This link carries a servo-driven forearm on a desk robot arm. Datum: shoulder axis, along y; the elbow axis is parallel, at z = 113.

The same joint sits at both ends:
- **Drive, +y side:** a servo horn with its outer face at y = 21.4, 1.5 mm thick. Hub 7 mm, arm 18.5 mm long and 4 mm wide at the tip, pointing to the other joint. One 2 mm screw on the axis, another 12 mm along the arm.
- **Pivot, -y side:** a shoulder screw, 3.5 mm in diameter, from the neighbour's wall at y = -18 to its head at y = -23.

The link must go over fitted horns without being bent. The turret's rear corner sweeps 21.8 mm round the shoulder axis, and the ear of the servo in it, at y = 6.4 to 8.9, sweeps 22.1 mm. Two three-core leads of 1.2 mm wires run from end to end. Torque is 0.11 N m holding and 0.18 at stall. Keep it light, since the shoulder lifts it. Used indoors, 100 a year.

A ladder of two rails is light and leaves the middle free for the leads. It is solid PLA, printed on the rails' front edges so that the layers run from joint to joint.

The rails are 12.4 x 2 mm. The horn side alone takes the torque at each fork: less its pocket and hole, the rail's section modulus is about 47 mm³, so stall gives 180/47 = 3.8 MPa.

The forks are 45.4 mm over the outside, which puts 0.7 mm of the horn into a pocket and leaves 1.3 mm of rail behind it. The spacer boss opposite ends 1 mm short of the neighbour's wall. The link can therefore pass the horn 0.8 mm to one side and then shift onto it.

Between the forks it narrows to 20 mm, which shortens the two middle rungs. The first rung's face is 23.5 mm from the axis and clears the turret by 1.7 mm and the servo's ear by 1.4 mm. All four rungs have 11 x 7.6 mm slots with broken edges for the leads.

The part in CadQuery (millimetres):

```python
"""Upper arm."""

from math import acos, cos, sin
import cadquery as cq

SERVO_UP = 6.8
COLLAR_H = 4
COLLAR_TOP = SERVO_UP + COLLAR_H
SPLINE_H = 3
SPLINE_TOP = COLLAR_TOP + SPLINE_H
HORN_HUB_D, HORN_TIP_D, HORN_REACH = 7, 4, 18.5
HORN_T = 1.5
HORN_WEB = 1.2
HORN_SCREW_R = 12  # this hole is sold at 1 mm and drilled out for its screw at assembly
HORN_TOP = SPLINE_TOP + HORN_WEB
HORN_PLAY = 0.15
CLEAR_D = 2.4
PIVOT_L = 5
PIVOT_BORE = 3.7
LEAD_IN = 0.3
SEAT_FAR = 6.4
SEAT_NEAR = -18
UPPER_L, RAIL_H, RAIL_T = 113, 12.4, 2
FORK_W, WAIST_W = 45.4, 20
FORK_L, WAIST_L = 25, 23
RUNG_T, RUNG_SLOT, SLOT_EDGE = 1.8, (11, 7.6), 0.4
CRANK_Z = (UPPER_L - WAIST_L) / 2
MITRE = 0.6  # a rail's inner corner stands this far along from its outer one
RUNGS = (FORK_L - MITRE, CRANK_Z, UPPER_L - CRANK_Z, UPPER_L - FORK_L + MITRE)
SPACER_D, SPACER_ROOT_D = 8.4, 11.6
SPACER_GAP = 1


def across(y, z, toward):
    """The workplane at y and z with its x along the arm; it extrudes toward -y."""
    return cq.Workplane(cq.Plane(origin=(0, y, z), xDir=(0, 0, toward), normal=(0, -1, 0)))


def tapered(workplane, big_d, small_d, length):
    """Two circles, the small one at x = length, joined by their tangents."""
    slope = acos((big_d - small_d) / 2 / length)
    (small_x, small_y), (big_x, big_y) = [
        (x + d / 2 * cos(slope), d / 2 * sin(slope)) for x, d in ((length, small_d), (0, big_d))
    ]
    return (
        workplane.moveTo(big_x, big_y)
        .lineTo(small_x, small_y)
        .threePointArc((length + small_d / 2, 0), (small_x, -small_y))
        .lineTo(big_x, -big_y)
        .threePointArc((-big_d / 2, 0), (big_x, big_y))
        .close()
    )


def horn_outline(workplane, play=0, reach=HORN_REACH):
    return tapered(workplane, HORN_HUB_D + 2 * play, HORN_TIP_D + 2 * play, reach - HORN_TIP_D / 2)


def symmetric(half):
    """The profile in y and z between a line and its mirror image, as thick as the rails are high."""
    points = half + [(-y, z) for y, z in reversed(half)]
    return cq.Workplane("YZ").polyline(points).close().extrude(RAIL_H / 2, both=True)


def make_upper_arm():
    fork, waist = FORK_W / 2, WAIST_W / 2
    outer = [(fork, -RAIL_H / 2), (fork, FORK_L), (waist, CRANK_Z), (waist, UPPER_L - CRANK_Z), (fork, UPPER_L - FORK_L), (fork, UPPER_L + RAIL_H / 2)]
    inner = [(y - RAIL_T, z + shift) for (y, z), shift in zip(outer, (0, -MITRE, -MITRE, MITRE, MITRE, 0))]

    # Two cranked rails and four rungs
    rungs = cq.Workplane("YZ").pushPoints([(0, z) for z in RUNGS]).rect(FORK_W, RUNG_T).extrude(RAIL_H / 2, both=True)
    arm = symmetric(outer).cut(symmetric(inner).cut(rungs))

    # Round fork ends
    arm = arm.intersect(
        cq.Workplane("XZ").center(0, UPPER_L / 2).slot2D(UPPER_L + RAIL_H, RAIL_H, 90).extrude(FORK_W, both=True)
    )

    # Lead slots in the rungs, with broken edges
    for z in RUNGS:
        arm = arm.cut(cq.Workplane("XY", origin=(0, 0, z)).slot2D(*RUNG_SLOT, 90).extrude(RUNG_T, both=True))
    slot_edges = [edge for face in arm.faces("|Z").vals() for slot in face.innerWires() for edge in slot.Edges()]
    arm = arm.newObject(slot_edges).chamfer(SLOT_EDGE)

    for z, toward in ((0, 1), (UPPER_L, -1)):
        # Spacer boss and pivot bore in the near rail
        boss = cq.Solid.makeCone(
            SPACER_D / 2,
            SPACER_ROOT_D / 2,
            fork - RAIL_T + SEAT_NEAR - SPACER_GAP,
            cq.Vector(0, SEAT_NEAR - SPACER_GAP, z),
            cq.Vector(0, -1, 0),
        )
        arm = (
            arm.union(cq.Workplane(obj=boss))
            .copyWorkplane(cq.Workplane("XZ", origin=(0, -fork, z)))
            .cskHole(PIVOT_BORE, PIVOT_BORE + 2 * LEAD_IN, 90, PIVOT_L)
        )

        # Pocket for the SG90 single horn in the far rail
        arm = arm.cut(horn_outline(across(SEAT_FAR + HORN_TOP, z, toward), HORN_PLAY).extrude(HORN_T))
        mouth = cq.selectors.BoxSelector(
            (-HORN_HUB_D / 2 - 1, fork - RAIL_T - 0.1, z - HORN_REACH - 1),
            (HORN_HUB_D / 2 + 1, fork - RAIL_T + 0.1, z + HORN_REACH + 1),
            boundingbox=True,
        )
        arm = arm.edges(mouth).chamfer(LEAD_IN)
        arm = arm.cut(
            across(fork, z, toward).pushPoints([(0, 0), (HORN_SCREW_R, 0)]).circle(CLEAR_D / 2).extrude(RAIL_T)
        )
    return arm


result = make_upper_arm()
```
